One wall of a pool robot's debris basket is a separate panel that carries a sheet of polypropylene mesh, and it is fitted from inside the basket by hand. The basket's wall is 2.5 mm thick, with an opening 180 mm wide and 118 mm high that has a sill 28 mm wide and 14 mm high in the middle of its lower edge; a release tab 18 mm wide stands close against the outside there, up to 25 mm above the opening's lower edge, and a fingertip must get behind it. Water flows outward through the mesh, the basket slides up past an edge 3.7 mm in front of this wall, and the yearly need is 60,000.

Flow pushes the panel outward, so it should seat outward: a flange 1.5 mm thick laps 2.5 mm behind the basket's wall, except beside the snaps, and takes that push. The snaps then only keep it from falling inward. These are two barbs, one on each side, that catch 0.5 mm over the wall's outer face. They stand 1.5 mm proud, well inside the 3.7 mm, and their ends are ramped so that they slide past the edge as the basket rises.

PP suits the welded mesh. The panel is 2.5 mm thick, with eight ribs in a star behind which the mesh is held; how far it bows when the mesh is clogged has to be tested.

Behind the tab's tip the panel is sunk into a closed pocket, 22 mm wide, 25 mm high and 7.5 mm deep, for the fingertip. The mould's core forms the barbs through gaps in the flange, so there are no slides.

CAD program (CadQuery, mm):

```python
"""Filter panel."""

import math
import cadquery as cq

WALL = 2.5
DRAFT = 1.0
SIDES = (1, -1)  # left, right
PANE_LOW = 42
PANE_HIGH = 160
PANE_HALF = 90
TONGUE_HALF = 14
TONGUE_TOP = 56
FINGER_POCKET, FINGER_DEPTH = (-11, 11, TONGUE_TOP + 3, 84), 7.5  # behind the tab's tip
PANEL_BARB = (96, 116)


def pane(start, end, grow=0, top=TONGUE_TOP):
    """The pane with its notch for the tongue, from start to end along z, its outline moved outward by grow."""
    half, notch = PANE_HALF + grow, TONGUE_HALF - grow
    low, high, top = PANE_LOW - grow, PANE_HIGH + grow, top - grow
    right = [(notch, top), (notch, low), (half, low), (half, high)]
    left = [(-x, y) for x, y in reversed(right)]
    return (
        cq.Workplane("XY", origin=(0, 0, start))
        .polyline(right + left)
        .close()
        .extrude(end - start)
        .edges("|Z")
        .filter(lambda e: abs(e.Center().x) < half - 1 and e.Center().y > low + 1)
        .fillet(max(2 - grow, 0.3))
        .edges("|Z")
        .filter(lambda e: abs(e.Center().x) < half - 1 and e.Center().y < low + 1)
        .fillet(max(2 + grow, 0.3))
        .edges("|Z")
        .edges("<X or >X")
        .fillet(max(3 + grow, 0.3))
    )


def finger_pocket(start, depth, grow=0):
    """The finger pocket's block, going down from start and narrowing by the draft."""
    x0, x1, y0, y1 = FINGER_POCKET
    section = (
        cq.Sketch()
        .rect(x1 - x0 + 2 * grow, y1 - y0 + 2 * grow)
        .vertices()
        .fillet(2 + grow)
    )
    plane = cq.Plane(((x0 + x1) / 2, (y0 + y1) / 2, start), (1, 0, 0), (0, 0, -1))
    return cq.Workplane(plane).placeSketch(section).extrude(depth, taper=DRAFT)


def make_filter_panel():
    """The clip-in front wall: its inner face is z = 0, and z points outward; y points up, and the opening's lower edge is at y = 42."""
    centre, (low, high) = (0, 106), PANEL_BARB

    # its frame goes round the finger pocket
    panel = pane(0, WALL, grow=-0.2).cut(
        pane(-1, WALL + 1, grow=-6, top=FINGER_POCKET[3] + 2)
    )

    ends = [
        (0, PANE_HIGH - 3),
        (0, FINGER_POCKET[3] + 5),
        *((side * (PANE_HALF - 3), y) for side in SIDES for y in (PANE_LOW + 3, centre[1], PANE_HIGH - 3)),
    ]
    for x, y in ends:  # star of ribs
        dx, dy = x - centre[0], y - centre[1]
        rib = (
            cq.Workplane("XY")
            .center(centre[0] + dx / 2, centre[1] + dy / 2)
            .slot2D(math.hypot(dx, dy) + 3.6, 3.6, math.degrees(math.atan2(dy, dx)))
            .extrude(WALL)
        )
        panel = panel.union(rib)
    panel = panel.union(cq.Workplane("XY").center(*centre).circle(9 / 2).extrude(WALL))

    # laps the frame from inside
    flange = pane(-1.5, 0, grow=2.5).cut(pane(-1.5, 0, grow=-1.5))
    gaps = (
        cq.Workplane("XY", origin=(0, 0, -2))
        .pushPoints([(side * (PANE_HALF + 1.4), (low + high) / 2) for side in SIDES])
        .rect(3.2, high - low + 2)
        .extrude(2)
    )
    panel = panel.union(flange.cut(gaps))

    panel = panel.union(finger_pocket(0, FINGER_DEPTH + 2 - WALL, grow=2))
    panel = panel.cut(finger_pocket(WALL, FINGER_DEPTH))

    pads = (
        cq.Workplane("XY")
        .pushPoints([(side * x, y) for side in SIDES for x, y in ((50, PANE_HIGH - 5), (PANE_HALF - 5, 138))])
        .circle(15 / 2)
        .extrude(WALL)
        .intersect(pane(0, WALL, grow=-1))
    )
    panel = panel.union(pads)

    # so that a barb slides past the edge in front of the basket's wall
    ramped = (
        cq.Workplane("YZ")
        .polyline([(low, WALL), (high, WALL), (high - 6, WALL + 1.5), (low + 6, WALL + 1.5)])
        .close()
        .extrude(100, both=True)
    )
    barb = [
        (PANE_HALF - 2, WALL),
        (PANE_HALF + 0.5, WALL),
        (PANE_HALF + 0.5, WALL + 0.4),
        (PANE_HALF - 0.6, WALL + 1.6),
        (PANE_HALF - 2, WALL + 1.6),
    ]
    for side in SIDES:
        panel = panel.union(
            cq.Workplane("XZ", origin=(0, high, 0))
            .polyline([(side * x, z) for x, z in barb])
            .close()
            .extrude(high - low)
            .intersect(ramped)
        )
    return panel


result = make_filter_panel()
```
